- Job: closes one side of a drone's centre body at the wing joint, and carries what crosses that joint.
- Datum: the wing's trailing edge at the joint; distances run forward along the rib, heights from the skins' parting level. The section is a 302 mm airfoil, 57 mm thick, with 1.1 mm skins.
- Behind 46 mm a 3 mm metal launch fitting takes over. It pushes forward with 220 N and has a tongue 6 mm long and 6 mm high, centred at height 1.
- Crossing 7.1° off square: a 6 mm pin at 90.6, height 3; a 16 x 9 mm plug at 118.9, height 3; a 24 mm tube at 158.8, height 5.
- A battery socket's holder, 19 x 17 mm, centred at 214.6, height 5.6, also 7.1° off square.
- A 3 mm cross frame at 232.8, 7.6° off square, with a tab 4 mm high centred at height 1.
- Outdoor use, light rain.
- 400 a year, half of them turned over for the other side.

Everything here is an outline and holes in one plane, so the rib is laser-cut from 3 mm plywood. It is flat and has no handed feature, so one cutting file serves both sides.

Rain reaches the outer face through the wing joint, which stands open by 0.8 mm, and bare plywood swells there. So the rib is cut from plywood with waterproof glue, which slows the laser a little, and its outer face and open cut edges are thinly varnished. That is done once the rib, the tube, the plug's socket and the socket holder are bonded in, so that their glue meets bare wood; both sockets are masked, and so is the tube's bore, in which the wing's joiner slides with 0.1 mm of play. The pin's hole is only wiped with thinned varnish, because the pin has just 0.15 mm of play in height.

The launch push decides the rear end. The fitting butts against the edge above and below its tongue, about 15 mm in all: 220/(15 × 3) = 4.9 MPa, which plywood takes easily. A notch 6.2 mm high receives the tongue and keeps the two at one height. It is open on both faces, so sideways it is glue that keeps them in line: here, on the skins, and on a second cross frame whose tab sits in the fitting.

Round bars that cross at 7.1° need holes longer than they are high. The tube gets 24.7 x 24.15 mm and the pin 6.6 x 6.15 mm. Plain round holes would bind on the slant or leave play in height.

The plug's slot is lengthened in the same way. The socket holder has 19.7 x 17.2 mm, and the frame's tab a slot of 3.7 x 4.2 mm. Near the nose there is one more window, 33 x 14 mm.

CAD program (CadQuery, mm):

```python
"""Body rib."""

import math
import cadquery as cq

MID = 217  # parting plane of the body shells
BODY_WALL = 1.1
GLUE = 0.1  # bond line between a frame and a skin
BODY = [(30, 19, 20, 19, 18, 2.0, 50, 50), (60, 19, 20, 19, 18, 2.0, 120, 140), (100, 22, 24, 22, 23, 2.1, 250, 400),
        (150, 27, 31, 27, 35, 2.2, 700, 1800), (220, 35, 40, 35, 49, 2.3, 1400, 4500), (300, 44, 48, 45, 58, 2.4, 2100, 7500),
        (380, 52, 55, 55, 65, 2.5, 2500, 9000), (460, 58, 60, 59, 68, 2.5, 2600, 8500), (540, 62, 64, 55, 66, 2.5, 2500, 5000),
        (600, 64, 65, 49, 62, 2.5, 1700, 2200), (650, 65, 65, 42, 56, 2.5, 500, 800)]
SPINE_FULLNESS, CHEEK_DEPTH = 1.8, 16
FOIL = [(0, 0, 0), (0.02, 11, 9), (0.08, 22, 15), (0.2, 32, 20), (0.35, 35, 22), (0.55, 31, 20), (0.75, 21, 14), (0.9, 10, 7), (1, 1.5, 1.5)]
TE_R = FOIL[-1][1]
ROOT_X, ROOT_Y, ROOT_CHORD, SEAM_ANGLE = 239, 199, 302, 7.6  # trailing edge at the wing joint
DIHEDRAL = 0.6
CENTRE_SPAN, CENTRE_TE, CENTRE_LE, CENTRE_FOIL = 170, 122, 611, (1.26, 1.42)  # the wing's edges and thickness this far inboard of the joint
PLY = 3  # plywood with waterproof glue, varnished once bonded in
SLOT_PLAY = 0.2
MAIN_FRAME_X = 470
XT60 = (16, 8)
SHOE_END = 46
SHOE_TONGUE = 6
UP, DOWN = 1, -1  # the side of the parting plane
HINGE_AT = (-3.7, 594)
HINGE_SWEEP = 14.7
SPAR_X = 76
LEAD_X = 48
BATTERY_AT = (144, 222.6)
SOCKET_FLANGE, SOCKET_FLOAT, HOLDER_WALL = (12, -5, -3), 0.5, 2  # width and faces of the battery socket's flange
JOINER_D = 20
SOCKET_D = 24
JOINER_Z = 222
PIN_X = 20
PIN_Z = 220
PIN_D = 6
WING_PLUG = (16, 9)


def sin(degrees):
    return math.sin(math.radians(degrees))


def cos(degrees):
    return math.cos(math.radians(degrees))


def tan(degrees):
    return math.tan(math.radians(degrees))


def bisect(xs, x):
    """How many of these rising values are not above x."""
    low, high = 0, len(xs)
    while low < high:
        middle = (low + high) // 2
        low, high = (low, middle) if x < xs[middle] else (middle + 1, high)
    return low


def cache(function):
    """The same function, worked out once for each set of arguments."""
    known = {}

    def value(*args):
        if args not in known:
            known[args] = function(*args)
        return known[args]
    return value


def spline(xs, ys):
    """The batten curve through these points, as a function."""
    h = [b - a for a, b in zip(xs, xs[1:])]
    lean, bend = [0.0], [0.0]
    for k in range(1, len(h)):
        pivot = 2 * (h[k - 1] + h[k]) - h[k - 1] * lean[-1]
        lean.append(h[k] / pivot)
        bend.append((6 * ((ys[k + 1] - ys[k]) / h[k] - (ys[k] - ys[k - 1]) / h[k - 1]) - h[k - 1] * bend[-1]) / pivot)
    bend.append(0.0)
    for k in range(len(h) - 1, 0, -1):
        bend[k] -= lean[k] * bend[k + 1]

    def value(x):
        k = min(max(bisect(xs, x) - 1, 0), len(h) - 1)
        t = (x - xs[k]) / h[k]
        return ys[k] * (1 - t) + ys[k + 1] * t - h[k] ** 2 * t * (1 - t) * ((2 - t) * bend[k] + (1 + t) * bend[k + 1]) / 6
    return value


def fair(stations, rows):
    """The row at any station, faired through a table's rows."""
    columns = [spline(stations, column) for column in zip(*rows)]
    return cache(lambda at: [column(at) for column in columns])


ORDINATE = {side: spline([math.sqrt(r[0]) for r in FOIL], [r[column] for r in FOIL]) for side, column in ((UP, 1), (DOWN, 2))}
BODY_ROW = fair([r[0] for r in BODY], [r[1:] for r in BODY])
SEAM_FRAME = cq.Location((ROOT_X, ROOT_Y, MID), (0, 0, 1), SEAM_ANGLE)  # X along the joint, Y outboard
WING = SEAM_FRAME * cq.Location((0, 0, 0), (1, 0, 0), DIHEDRAL)


def foil(side, share, chord, thick):
    """Height of the airfoil at a share of its chord, with a round trailing edge."""
    return (thick * ORDINATE[side](math.sqrt(share)) + (1 - thick) * TE_R * share) * math.sqrt(1 - math.exp(2 * (share - 1) * chord / TE_R))


def blend(a, b, width):
    return max(a, b) + max(1 - abs(a - b) / width, 0) ** 3 * width / 6


def body_square(side, x, y):
    """The square of the body's height, below 0 beyond its edge: spine or belly, blended into the wing."""
    half, high, belly_half, deep, full, upper_blend, lower_blend = BODY_ROW(x)
    inboard = (ROOT_Y + (x - ROOT_X) * tan(SEAM_ANGLE) - y) / CENTRE_SPAN
    root_le = ROOT_X + ROOT_CHORD * cos(SEAM_ANGLE)
    te, le = ROOT_X + (CENTRE_TE - ROOT_X) * inboard, root_le + (CENTRE_LE - root_le) * inboard
    thick = 1 + (CENTRE_FOIL[side < 0] - 1) * inboard
    if x > le:
        wing = (le - x) / (le - te) * (thick * ORDINATE[side](0.01) / 0.01) ** 2
    elif x < te:
        wing = 2 * TE_R * (x - te) - (x - te) ** 2 / 2
    else:
        wing = foil(side, (le - x) / (le - te), le - te, thick) ** 2
    wing -= max(-inboard * CENTRE_SPAN - 3, 0) ** 3 / 250  # closes the loft outboard of the joint
    if side == UP:
        return blend(high ** 2 * (1 - (y / half) ** max(SPINE_FULLNESS, 4 - full)), wing, upper_blend)
    cheek = CHEEK_DEPTH ** 2 * (1 - (y / half) ** 2)
    return blend(deep ** 2 * (1 - (y / belly_half) ** full), blend(wing, cheek, min(lower_blend, 300)), lower_blend)


@cache
def body_edge(side, x):
    """Half width at which this side's surface runs out."""
    inside, outside = 0, 330
    for _ in range(36):
        y = (inside + outside) / 2
        inside, outside = (y, outside) if body_square(side, x, y) > 0 else (inside, y)
    return inside


def body_width(side, x):
    """Half width of a shell's rim: along the fuselage the lower follows the upper."""
    own = body_edge(side, x)
    return own + (body_edge(UP, x) - own) * min(max((180 - own) / 60, 0), 1)


def body_height(side, x, y):
    near = [(math.floor(x), 1 - x % 1), (math.floor(x) + 1, x % 1)]
    shift = sum(share * (body_edge(side, at) - body_width(side, at)) * (abs(y) / body_width(side, at)) ** 3 for at, share in near)
    return math.sqrt(max(body_square(side, x, abs(y) + shift), 0))


def within(height, side, x, y, depth):
    """Height of the surface that lies depth inside a skin: the lowest place of a ball that rolls on it."""
    def rest(dx, dy):
        return height(side, x + dx, y + dy) - math.sqrt(max(depth ** 2 - dx ** 2 - dy ** 2, 0))
    gx, gy = (height(side, x - 0.5, y) - height(side, x + 0.5, y)), (height(side, x, y - 0.5) - height(side, x, y + 0.5))
    steep = math.hypot(gx, gy) + 1e-9
    return min(rest(gx / steep * depth * sin(a), gy / steep * depth * sin(a)) for a in range(0, 91, 6))


def position(frame, point):
    return (frame * cq.Location(point)).toTuple()[0]


def seen_from(frame, point):
    return position(frame.inverse, point)


HINGE_PLAN = cq.Location((*HINGE_AT, 0), (0, 0, 1), HINGE_SWEEP - SEAM_ANGLE)  # in the wing's frame: X ahead of the hinge, Y along it
SPAR = WING * HINGE_PLAN
UPRIGHT = cq.Location((0, 0, 0), (1, 0, 0), 90)  # a flat piece's Y points up


def spanwise(x, z):
    """A level line beside the spar, x ahead of the hinge: the frame's Y runs along it from the centre line."""
    px, py, _ = position(SPAR, (x, 0, 0))
    return cq.Location((px + py * tan(HINGE_SWEEP), 0, z), (0, 0, 1), HINGE_SWEEP)


def meets(line, frame):
    """Where a spanwise line passes through a flat piece: its X and Y there, and how far along the line."""
    (ax, ay, az), (bx, by, bz) = (seen_from(frame, position(line, (0, s, 0))) for s in (0, 1))
    s = az / (az - bz)
    return ax + (bx - ax) * s, ay + (by - ay) * s, s


JOINER = spanwise(SPAR_X + PLY / 2 + JOINER_D / 2 + 0.1, JOINER_Z)
PIN_LINE, PLUG_LINE = spanwise(PIN_X, PIN_Z), spanwise(LEAD_X, PIN_Z)
BATTERY_LINE = spanwise(*BATTERY_AT)
BODY_RIB = SEAM_FRAME * cq.Location((0, -PLY / 2 - 0.1, 0)) * UPRIGHT
BODY_SKIN = (body_height, BODY_WALL + GLUE, cq.Location((0, 0, MID)))


def room(skin, place, thick):
    """For a flat piece that stands in a skin: how far it may reach up or down at each X."""
    height, depth, frame = skin
    plane = cq.Plane(frame.inverse * place)
    along = plane.xDir
    faces = [plane.origin + plane.zDir * t for t in (-thick / 2, thick / 2)]
    return cache(lambda side, s: min(within(height, side, p.x + along.x * s, p.y + along.y * s, depth) for p in faces))


def outline(reach, first, last, least=1.5, pitch=4):
    """The wire that fills this room from first to last, or to where the skins close in."""
    ends = []
    for end in (first, last):
        good = (first + last) / 2
        for _ in range(16):
            good, end = (end, end) if min(reach(UP, end), reach(DOWN, end)) > least else ((s, end) if min(reach(UP, s := (good + end) / 2), reach(DOWN, s)) > least else (good, s))
        ends.append(good)
    fine, runs = [ends[0] + (ends[1] - ends[0]) * (1 - cos(180 * k / 120)) / 2 for k in range(121)], []
    for side in (UP, DOWN):
        run = [0]
        for a, b in zip(fine, fine[1:]):
            run.append(run[-1] + math.hypot(b - a, reach(side, b) - reach(side, a)))
        count = round(run[-1] / pitch)
        spots = [fine[i := bisect(run, r := run[-1] * k / count) - 1] + (fine[i + 1] - fine[i]) * (r - run[i]) / (run[i + 1] - run[i]) for k in range(count)]
        runs.append([(s, side * reach(side, s)) for s in [*spots, ends[1]]][::-side])
    upper, lower = runs
    return (
        cq.Workplane("XY")
        .spline(upper, parameters=list(range(len(upper))))
        .lineTo(*lower[0])
        .spline(lower, parameters=list(range(len(lower))))
        .close()
    )


def slot(x, y, wide, high):
    """Takes a tab or a crossing web of this size."""
    return cq.Workplane("XY", origin=(x, y, 0)).box(wide + SLOT_PLAY, high + SLOT_PLAY, 2 * PLY)


def passage(line, place, diameter, skew):
    """The hole for a round bar that passes aslant through plywood."""
    x, y, _ = meets(line, place)
    return (
        cq.Workplane("XY", origin=(x, y, 0))
        .slot2D((diameter + 0.15) / cos(skew) + PLY * tan(skew), diameter + 0.15)
        .extrude(PLY, both=True)
    )


skew = HINGE_SWEEP - SEAM_ANGLE
reach = room(BODY_SKIN, BODY_RIB, PLY)
frame_x = meets(cq.Location((MAIN_FRAME_X, 0, MID)), BODY_RIB)[0]
plug_x, plug_y, _ = meets(PLUG_LINE, BODY_RIB)
x, z, _ = meets(BATTERY_LINE, BODY_RIB)
window = cq.Workplane("XY", origin=((243 + 276) / 2, 0, 0)).box(276 - 243, 14, 2 * PLY).edges("|Z").fillet(5)

result = (
    outline(reach, SHOE_END, ROOT_CHORD)
    .extrude(PLY / 2, both=True)
    .cut(slot(SHOE_END, 1, 2 * SHOE_TONGUE, SHOE_TONGUE))
    .cut(passage(JOINER, BODY_RIB, SOCKET_D, skew))
    # What crosses the wing joint: the incidence pin and the servo's plug.
    .cut(passage(PIN_LINE, BODY_RIB, PIN_D, skew))
    .cut(slot(plug_x, plug_y, WING_PLUG[0] + PLY * tan(skew), WING_PLUG[1]))
    .cut(slot(frame_x, 1, PLY + 0.5, 4))
    .cut(slot(x - HOLDER_WALL / 2, z, XT60[0] + 2 * SOCKET_FLOAT + HOLDER_WALL + 0.5, SOCKET_FLANGE[0] + 2 * SOCKET_FLOAT + 2 * HOLDER_WALL))
    .cut(window)
)
```
